This is the fixed rear face of a spring-applied holding brake; the springs press a lined disc against it.
- Load: 402 N on a ring of 49 to 59 mm diameter, with up to 4.4 N m of friction torque.
- Support: the ends of three sleeves, 5.45 mm in diameter, 32.75 mm from the axis at 30°, 150° and 270°. An M3 screw passes through each and clamps the brake together.
- Bowing under load adds to the gap that the magnet must pull across: at most 0.1 mm.
- A housing wall stands 4.0 mm behind the friction face. Nothing may touch it, screw heads included.
- A 21.8 mm hub turns through the middle.
- The housing's bore is 75 mm.
- Leads pass at 90°, down to 30.4 mm from the axis.
- 5,000 a year.

Stiffness sets the thickness. Between two screws the plate spans 57 mm and carries 134 N. Taken as an evenly loaded, freely supported beam of 12 × 2.8 mm, its narrowest section, it bows 0.07 mm at 60 MPa. At 2 mm thick it would bow 0.19 mm, too much.

With 2.8 mm of plate, 1.2 mm remains to the wall. Even a button head, 1.65 mm high, would touch, so the screws are countersunk flush. The sinks leave only 0.4 mm of steel to the 73 mm rim, a weak spot that I accept for the sake of flush heads.

Mild steel is blanked and pierced, drilled and countersunk in a jig, then ground on both faces so that the lining beds evenly. Phosphate protects it.

A flat 30 mm from the axis clears the leads, and two more repeat it at 210° and 330°. The bore is 36 mm.

The model, in build123d:

```python
"""Reaction plate."""

from functools import cache
from math import cos, radians, sin
from build123d import *

M3_CLEAR = 3.4
BRAKE_D = 73
BRAKE_R = 32.75
BRAKE_MOUNTS = (30, 150, 270)
BRAKE_FLATS = (90, 210, 330)
PLATE_FLAT = 30
PLATE_T = 2.8
PLATE_BORE = 36
SINK_D = 6.72


def polar(r, angle):
    return r * cos(radians(angle)), r * sin(radians(angle))


def around(r, angles):
    return [polar(r, a) for a in angles]


def from_rear(points, z):
    return [Location((x, y, z)) for x, y in points]


def flatted_rim(flat):
    """The brake's outline, with three flats that far from the axis."""
    with BuildSketch() as rim:
        Circle(BRAKE_D / 2)
        with PolarLocations(flat, len(BRAKE_FLATS), BRAKE_FLATS[0]):
            Rectangle(BRAKE_D, BRAKE_D, align=(Align.MIN, Align.CENTER), mode=Mode.SUBTRACT)
    return rim.sketch


@cache
def make_reaction_plate():
    with BuildPart() as plate:
        extrude(flatted_rim(PLATE_FLAT), amount=PLATE_T)
        Hole(PLATE_BORE / 2)
        with Locations(from_rear(around(BRAKE_R, BRAKE_MOUNTS), PLATE_T)):
            CounterSinkHole(M3_CLEAR / 2, SINK_D / 2, counter_sink_angle=90)
    return plate.part


result = make_reaction_plate()
```
